- Joins a 100 W servo to a strain wave gear in a robot's hand. The wave generator sits on the motor's shaft and must run within 0.015 mm of the gear's axis.
- Datum: the motor's face. Pilot 30 × 2.5, shaft 8, M4 screws on a 46 circle through a 5 mm flange.
- The generator's hub, 16 diameter, starts at 9 mm; its fit on the shaft takes 0.005 of the error.
- Gear case: 27 bore at the back, an O-ring of 30 bore in its back face, eight M3 on a 56 circle that pass on into the hand.
- The hand's bore is 62.
- The gear's grease must not reach the motor: room is needed for a seal 8 × 15 × 3.
- Torque: 0.96 N m peak from the motor. The gear's case also passes its reaction, 23 N m peak, through the flange to the hand. 400 a year.

The error allowed leaves 0.010 mm for two joints, so the flange is centred straight in the gear's own bore and nowhere else. Its spigot is 26.99 in 27, and the motor's pilot has the same 0.01 in the 30 recess: 0.005 off-centre each. The outside is 61.6, deliberately loose in the hand's 62, which would otherwise fight the spigot.

Thickness adds up along the shaft: 3 for the pilot, 3 for the seal and 2 for a lip behind it make 8 mm. The spigot stands 2.5 further and is bored to 18, since the generator's hub begins inside it. The back face is plain where the O-ring presses.

Two M4 threads hold the motor, and eight 3.4 holes let the gear's screws through. These clamp the flange between gear and hand: at 2 kN each and a friction of 0.15 they hold 8 × 2,000 × 0.15 × 0.028 = 67 N m, against the gear's 23.

6061-T6 turns cleanly to these fits and is light at the arm's end. Recess, seal seat and spigot must share one axis, and the three fits, at 0.005 each, leave nothing of the 0.015 for an error between chuckings. So all three are turned in one chucking from bar, the spigot and the back face with a grooving tool that reaches 17.3 mm in behind the flange. The second chucking only faces the spigot's end and bores it to 18. The holes are drilled last.

The part in CadQuery (millimetres):

```python
"""J6 motor flange."""

import cadquery as cq

CLEAR = {3: 3.4}  # ISO 273 medium
CLOSE = 0.01  # off the diameter of a spigot, in the three fits that centre the J6 wave generator within 0.015
LEAD = 0.5  # lead-in chamfer

# strain wave reducer, flat size 17
WAVE6_SPIGOT, WAVE6_ROOM = 62, 27
WAVE6_CIRCLE, WAVE6_COUNT, WAVE6_SCREW = 56, 8, 3

# AC servo motor, 40 frame
SERVO40_PILOT, SERVO40_CIRCLE, SERVO40_SCREW = 30, 46, 4

SEAL6 = (8, 15, 3)
J6_FLANGE_HEIGHT = 8
J6_SEAL_AT, J6_PASSAGE = 3, 12  # the seal stands in the floor of the motor's pilot
J6_FLANGE_D, J6_SPIGOT_D, J6_SPIGOT_BORE, J6_SPIGOT_END = WAVE6_SPIGOT - 0.4, WAVE6_ROOM - CLOSE, 18, J6_FLANGE_HEIGHT + 2.5

J6_FLANGE_BORE = [  # radius, z: the motor's pilot, the seal's seat, the passage
    (SERVO40_PILOT / 2 + LEAD, 0), (SERVO40_PILOT / 2, LEAD), (SERVO40_PILOT / 2, J6_SEAL_AT), (SEAL6[1] / 2 + LEAD, J6_SEAL_AT), (SEAL6[1] / 2, J6_SEAL_AT + LEAD),
    (SEAL6[1] / 2, J6_SEAL_AT + SEAL6[2]), (J6_PASSAGE / 2, J6_SEAL_AT + SEAL6[2])]

r, spigot, bore, back, end = J6_FLANGE_D / 2, J6_SPIGOT_D / 2, J6_SPIGOT_BORE / 2, J6_FLANGE_HEIGHT, J6_SPIGOT_END
flange = (
    cq.Workplane("XZ")
    .polyline([(r - LEAD, 0), (r, LEAD), (r, back), (spigot, back), (spigot, end - LEAD), (spigot - LEAD, end), (bore, end), (bore, back), (J6_PASSAGE / 2, back), *J6_FLANGE_BORE[::-1]])
    .close()
    .revolve(360, (0, 0, 0), (0, 1, 0))
)

# Threads stand at their major diameter
flange = (
    flange.copyWorkplane(cq.Workplane("XY", origin=(0, 0, J6_FLANGE_HEIGHT)))
    .polarArray(SERVO40_CIRCLE / 2, 45, 360, 2)
    .hole(SERVO40_SCREW)
    .polarArray(WAVE6_CIRCLE / 2, 180 / WAVE6_COUNT, 360, WAVE6_COUNT)
    .hole(CLEAR[WAVE6_SCREW])
)

result = flange
```
